We need the wall between two stacked chambers of an air cylinder. Take z = 0 at the centre of its lower face.

Barrels of 63.5 mm bore and 73 mm outside meet it at z = 0 and z = 21.5, each on a 66 × 2 O-ring. Pistons come as near as z = −3.5 and z = 25. A 15.875 mm rod slides through, with a U-cup (22.2 mm, 3.2 high), a bush (23.96 × 10) and a retaining ring (groove 25.2 × 1.3).

Below is up to 7.6 bar; the room above is at atmosphere and must breathe. Both the feed fitting, on the right, and the vent, on the left, are G 1/8 at z = 10.75. Four 12 mm couplers on a 61.6 mm square pass through and must keep the ports facing sideways. Room: 88 mm front to back. Oil mist. Yearly need: 300.

Two ports from the sides, two faces with spigots and a stepped bore suit milling from bar, so I use 6061-T6, black anodised.

Spigots of 63.4 × 2.5 mm centre both barrels and stop 1 mm short of the pistons. Each G 1/8 port runs inward under an O-ring groove. With 21.5 mm between the faces, 4.4 mm of metal stays between port and groove.

The feed port turns down through a 6 mm hole, 24 mm off the axis, and the vent port turns up through another.

The rod seal sits behind a 1.5 mm web on the pressure side. Bush and ring follow from above, so pressure pushes the seal against the bush: 0.76 × 189 mm² = 144 N, which the ring holds.

The corner holes are 12.2 mm, close enough on the couplers to fix the plate's angle, with 1.2 mm left to its edge, or 0.9 mm at the chamfered mouths.

The part in CadQuery (millimetres):

```python
"""Lower divider."""

from math import radians, tan
import cadquery as cq

plate_w, plate_t = 76.2, 21.5
bore = 63.5
edge_break = 0.3
spigot_d, spigot_h = bore - 0.1, 2.5
face_ring_id, face_ring_cord = 66, 2
face_groove_od, face_groove_w, face_groove_h = face_ring_id + 2 * face_ring_cord, 2.7, 1.5
web_hole_d, web_t = 16.5, 1.5
seal_seat_d, seal_seat_len = 22.2, 3.5  # for a U-cup 5/8 x 7/8 x 1/8
bush_seat_d = 24
bush_len = 10
ring_groove_d = 25.2
ring_groove_w = 1.3
bush_floor = web_t + seal_seat_len  # from the spigot's face, like ring_floor
ring_floor = bush_floor + bush_len
port_d = 9.728
port_thread_len, port_drill_d, port_drill_len = 9, 8.8, 17
air_hole_d, air_hole_x = 6, 24
tie_square = 61.6
coupler_hole_d = 12.2
length = plate_t + 2 * spigot_h


def drill_point(d, angle=140):
    return d / 2 / tan(radians(angle / 2))


# Plate with its coupler holes
plate = (
    cq.Workplane("XY")
    .box(plate_w, plate_w, plate_t, centered=(True, True, False))
    .faces(">Z")
    .workplane()
    .rect(tie_square, tie_square, forConstruction=True)
    .vertices()
    .hole(coupler_hole_d)
    .edges("%CIRCLE")
    .chamfer(edge_break)
)

# Spigot and O-ring groove on each of the plate's faces
spigots = (
    cq.Workplane("XY", origin=(0, 0, -spigot_h))
    .circle(spigot_d / 2)
    .extrude(length)
    .edges("%CIRCLE")
    .chamfer(edge_break)
)
plate = plate.union(spigots)
for z in (0, plate_t - face_groove_h):
    face_groove = (
        cq.Workplane("XY", origin=(0, 0, z))
        .circle(face_groove_od / 2)
        .circle(face_groove_od / 2 - face_groove_w)
        .extrude(face_groove_h)
    )
    plate = plate.cut(face_groove)

# From the lower spigot's face: the hole through the web, and the seats of seal, bush and
# retaining ring, which are open toward the far side
rod_passage = (
    cq.Workplane("XZ", origin=(0, 0, -spigot_h))
    .polyline([
        (0, 0),
        (web_hole_d / 2 + edge_break, 0),
        (web_hole_d / 2, edge_break),
        (web_hole_d / 2, web_t),
        (seal_seat_d / 2, web_t),
        (seal_seat_d / 2, bush_floor - edge_break),
        (seal_seat_d / 2 + edge_break, bush_floor),
        (bush_seat_d / 2, bush_floor),
        (bush_seat_d / 2, ring_floor),
        (ring_groove_d / 2, ring_floor),
        (ring_groove_d / 2, ring_floor + ring_groove_w),
        (bush_seat_d / 2, ring_floor + ring_groove_w),
        (bush_seat_d / 2, length - edge_break),
        (bush_seat_d / 2 + edge_break, length),
        (0, length),
    ])
    .close()
    .revolve(360, (0, 0), (0, 1))
)
plate = plate.cut(rod_passage)

# A pipe thread in the +x side, and the hole that joins it to the lower spigot's face
port = (
    cq.Workplane("XY", origin=(plate_w / 2, 0, plate_t / 2))
    .polyline([
        (0, 0),
        (0, port_d / 2 + edge_break),
        (-edge_break, port_d / 2),
        (-port_thread_len, port_d / 2),
        (-port_thread_len, port_drill_d / 2),
        (-port_drill_len, port_drill_d / 2),
        (-port_drill_len - drill_point(port_drill_d), 0),
    ])
    .close()
    .revolve(360, (0, 0), (1, 0))
)
air_hole_len = spigot_h + plate_t / 2
air_hole = (
    cq.Workplane("XZ", origin=(air_hole_x, 0, -spigot_h))
    .polyline([
        (0, 0),
        (air_hole_d / 2 + edge_break, 0),
        (air_hole_d / 2, edge_break),
        (air_hole_d / 2, air_hole_len),
        (0, air_hole_len + drill_point(air_hole_d)),
    ])
    .close()
    .revolve(360, (0, 0), (0, 1))
)

# The -x port is the same, turned over to reach the upper spigot's face
axis = (0, 0, plate_t / 2), (0, 1, plate_t / 2)
plate = plate.cut(port).cut(air_hole)
plate = plate.cut(port.rotate(*axis, 180)).cut(air_hole.rotate(*axis, 180))

result = plate
```
